This cover closes the rear of a mobile robot from near the floor to its deck, and comes off whenever the battery is changed. Measured from the floor and rearward from the wheel axle: the deck's top is at 372 mm and its edge at 220. Two tabs to be bonded under the cover's top stand 206 mm either side of the middle. Lower down, two blocks with magnets hold to the chassis underside at 150 high, ±190 and 249 rearward. Casters at ±150, 218 rearward, sweep a 58 mm radius. Charging contacts, 84 mm wide about the middle and 278 to 302 rearward, reach down to 36 high. Four 20.9 mm square sonars sit at ±58 and ±88, 61 high. A 30 mm switch knob, 155 to the left and 235 high, reaches 327 rearward and must be turned from outside. The side covers measure 500 mm over all at the axle and 474 at their rear ends, 220.5 rearward. Indoor knocks are the only load, and 20 are built each year.

A large, light shell at 20 a year points to ABS sheet, formed in one piece and routed.

It runs from 36 to 368 mm high, so its top lies 4 mm under the deck's surface. The wall is 3.2 mm. The end reaches furthest back at 193 mm high and leans in by 8° above and below. Top and bottom walls slope 3° for release, with 7 mm edge radii.

The top stays closed, because the tabs bond under it. The bottom is routed to a 14 mm rim and scalloped at 59 mm round each caster axis, 1 mm more than the sweep. The rim passes 7 mm behind the charging contacts.

A 34 mm hole gives the knob 2 mm all round. The skin there lies about 308 mm rearward, so 19 mm of knob stands out for the fingers. Four square windows take the sonars. At 21 mm they would leave 0.05 mm all round, less than a router holds in formed ABS. They are 21.5 mm, which leaves 0.3 mm, and the glue fills the gap.

The model, in FreeCAD:

```python
"""Rear cover. z is measured from the floor and y from the wheel axle; the rear points to -Y and the left to -X."""

import FreeCAD as App
import Part
from FreeCAD import Vector
from math import cos, hypot, radians, sin, tan

BASE_W, SKIRT_Z, WAIST_Z, COVER_TOP = 500, 36, 193, 368
NOSE_Y, CREASE, CORNER, CORNER_R = 348, (187, 297), (235, 257), 14  # plan of both ends at the waist
SEAM_Y = 222
COVER_T, COVER_R, COVER_RIM, LEAN, DRAFT = 3.2, 7, 14, 8, 3
SONAR_X, SONAR_Z, SONAR_W, SONAR_BAY = (-88, -58, 58, 88), 61, 21.5, (120, 79, 4)  # width of the windows, 0.3 clear all round a sonar; bay: half width, top, depth
CASTER_AT = (150, 218)
CASTER_ROOM = 59
ISOLATOR_AT = (155, 277, 235)
ISOLATOR_KNOB = (30, 50)
Y = Vector(0, 1, 0)
BOTH = (-1, 1)


def outline(points):
    """Edges from the first to the last of the (point, r) corners; r rounds a corner between them."""
    edges = []
    last = points[0][0]
    for (before, _), (corner, r), (after, _) in zip(points, points[1:], points[2:]):
        if r:
            u = (before - corner).normalize()
            v = (after - corner).normalize()
            half = u.getAngle(v) / 2
            start = corner + u * (r / tan(half))
            middle = corner + (u + v).normalize() * (r / sin(half) - r)
            end = corner + v * (r / tan(half))
            edges.append(Part.LineSegment(last, start).toShape())
            edges.append(Part.Arc(start, middle, end).toShape())
            last = end
        else:
            edges.append(Part.LineSegment(last, corner).toShape())
            last = corner
    edges.append(Part.LineSegment(last, points[-1][0]).toShape())
    return edges


SLOPE, TILT = tan(radians(DRAFT)), tan(radians(LEAN))


def end_plan(inset, z, back):
    """Plan of the base's end at height z, so far inside the skin, as far as y toward the axle."""
    shift = abs(z - WAIST_Z) * TILT
    facet = (CREASE[1] - CORNER[1]) / (CORNER[0] - CREASE[0])
    corner = (CORNER[0] - inset, shift - CORNER[1] + inset * (hypot(1, facet) - facet))
    crease = (CREASE[0] - inset * sin(radians(35)), shift - CREASE[1] + inset * cos(radians(35)))
    tail = (corner[0] + (back - corner[1]) * SLOPE, back)
    r = max(CORNER_R - inset, 10)
    right = [(crease, 0), (corner, r), (tail, 0)]
    points = [(Vector(x, y, z), r) for (x, y), r in right]
    points += [(Vector(-x, y, z), r) for (x, y), r in reversed(right)]
    nose = Part.Arc(points[-1][0], Vector(0, shift - NOSE_Y + inset, z), points[0][0])
    return Part.Wire(outline(points) + [nose.toShape()])


def sonar_bay(inset, y):
    """Section at y of the recess round the sonars, whose walls slope gently."""
    half = SONAR_BAY[0] + 1.6 * (42 - NOSE_Y - y) + 1.78 * inset
    top = SONAR_BAY[1] + 0.7 * (31 - NOSE_Y - y) + 1.2 * inset
    corners = [(-half - 8, 10, 0), (half + 8, 10, 0), (half - 8, top, 26), (8 - half, top, 26), (-half - 8, 10, 0)]
    return Part.Wire(outline([(Vector(x, y, z), r) for x, z, r in corners]))


def plain_end(low, high, inset, past, sunk=0):
    back, reach = past - SEAM_Y, NOSE_Y + 10 - SEAM_Y
    levels = [low - 5, WAIST_Z, high + 5]
    side = [
        (back, low + inset - past * SLOPE),
        (back, high - inset + past * SLOPE),
        (-SEAM_Y - reach, high - inset - reach * SLOPE),
        (-SEAM_Y - reach, low + inset + reach * SLOPE),
    ]
    body = Part.makeLoft([end_plan(inset + sunk, z, back + 5) for z in levels], True, True)
    profile = Part.makePolygon([Vector(-BASE_W, y, z) for y, z in side + side[:1]])
    body = body.common(Part.Face(profile).extrude(Vector(2 * BASE_W, 0, 0)))
    lids = [f for f in body.Faces if isinstance(f.Surface, Part.Plane) and abs(f.Surface.Axis.z) > 0.9]
    return body.makeFillet(COVER_R - inset, [e for f in lids for e in f.Edges if e.CenterOfMass.y < back - 0.1])


def end_body(low, high, inset=0.0, past=0.0):
    """An end of the base between two heights; with an inset it is the tool that the cover is formed on."""
    bay = Part.makeLoft([sonar_bay(inset, y - NOSE_Y) for y in (8, 62)], True, True)
    bay = bay.cut(plain_end(low - 0.2, high, inset, past, SONAR_BAY[2]))
    return plain_end(low, high, inset, past).cut(bay)


def rim_cut(z):
    """What is routed out of a cover's level wall, leaving a rim."""
    face = Part.Face(end_plan(COVER_RIM, z, 20 - SEAM_Y))
    return face.translated(Vector(0, 0, -12)).extrude(Vector(0, 0, 24))


def caster_cut():  # room for the castors to swivel
    return [
        Part.makeCylinder(CASTER_ROOM, 24, Vector(s * CASTER_AT[0], -CASTER_AT[1], SKIRT_Z - 12))
        for s in BOTH
    ]


def sonar_windows():
    windows = []
    for x in SONAR_X:
        box = Part.makeBox(SONAR_W, 60, SONAR_W, Vector(x - SONAR_W / 2, -NOSE_Y, SONAR_Z - SONAR_W / 2))
        windows.append(box.makeFillet(4, [e for e in box.Edges if e.BoundBox.YLength > 59]))
    return windows


def make_end_cover(low, high, cuts):
    part = end_body(low, high).cut(end_body(low, high, COVER_T, 5))
    for cut in cuts + sonar_windows():
        part = part.cut(cut)
    return part


KNOB_WINDOW = Part.makeCylinder(
    (ISOLATOR_KNOB[0] + 4) / 2, 26, Vector(-ISOLATOR_AT[0], 28 - NOSE_Y, ISOLATOR_AT[2]), Y
)

part = make_end_cover(SKIRT_Z, COVER_TOP, [rim_cut(SKIRT_Z)] + caster_cut())
part = part.cut(KNOB_WINDOW)

result = part
Part.show(result)
```
